Each servo in our walking robot is held by two ears, with two M3 × 8 screws through each. Design what those two screws thread into.

The screws are 10 mm apart. They pass through the 2.5 mm ear and then a sheet of 1.5 or 2 mm, and your part lies behind that sheet. The line through the screws is only 4.05 mm from the edge of the servo's opening in the worst case, and 4.55 mm from the case of a centred servo. In some places the part must slide in endways between two walls 24 mm apart, where no spanner fits.

At stall, 3.2 N m is shared by two ears 49.5 mm apart, so each ear sees 65 N sideways. Servos get changed often. Seventy-two a year.

One plate takes both screws of an ear, so each screw stops the plate from turning while the other is tightened. That answers the lack of room for a spanner.

It is 4 mm 6061, laser cut, with the two M3 holes drilled and tapped afterwards. The screw sets the thickness: 8 mm less the ear and a 1.5 mm sheet leaves 4 mm, so the screw ends flush. Behind a 2 mm sheet it still has 3.5 mm of thread, seven turns.

Each end is a 6 mm round eye. Its 3 mm radius stays 1.05 mm back from the opening and 1.55 mm from the case of a centred servo. The waist between the eyes is 4 mm wide and runs into them with 2 mm radii. At 16 mm overall, the plate slides easily between the walls.

CAD program (build123d, mm):

```python
"""Nut plate. Takes both screws of one ear, so that neither needs a spanner. z = 0 bears on the sheet."""

from build123d import *

M3 = 3
EAR_ACROSS = 10
NUT_PLATE_T, NUT_PLATE_EYE, NUT_PLATE_WAIST = 4, 6, 4  # one behind each ear, whose holes lie too near the window for clinch nuts

with BuildPart() as plate:
    with BuildSketch() as plan:
        Rectangle(NUT_PLATE_WAIST, EAR_ACROSS)
        with GridLocations(0, EAR_ACROSS, 1, 2):
            Circle(NUT_PLATE_EYE / 2)
        fillet([v for v in plan.vertices() if abs(v.Y) < EAR_ACROSS / 2 - 1], NUT_PLATE_T / 2)
    extrude(amount=NUT_PLATE_T)
    with GridLocations(0, EAR_ACROSS, 1, 2):
        Hole(M3 / 2)

result = plate.part
```
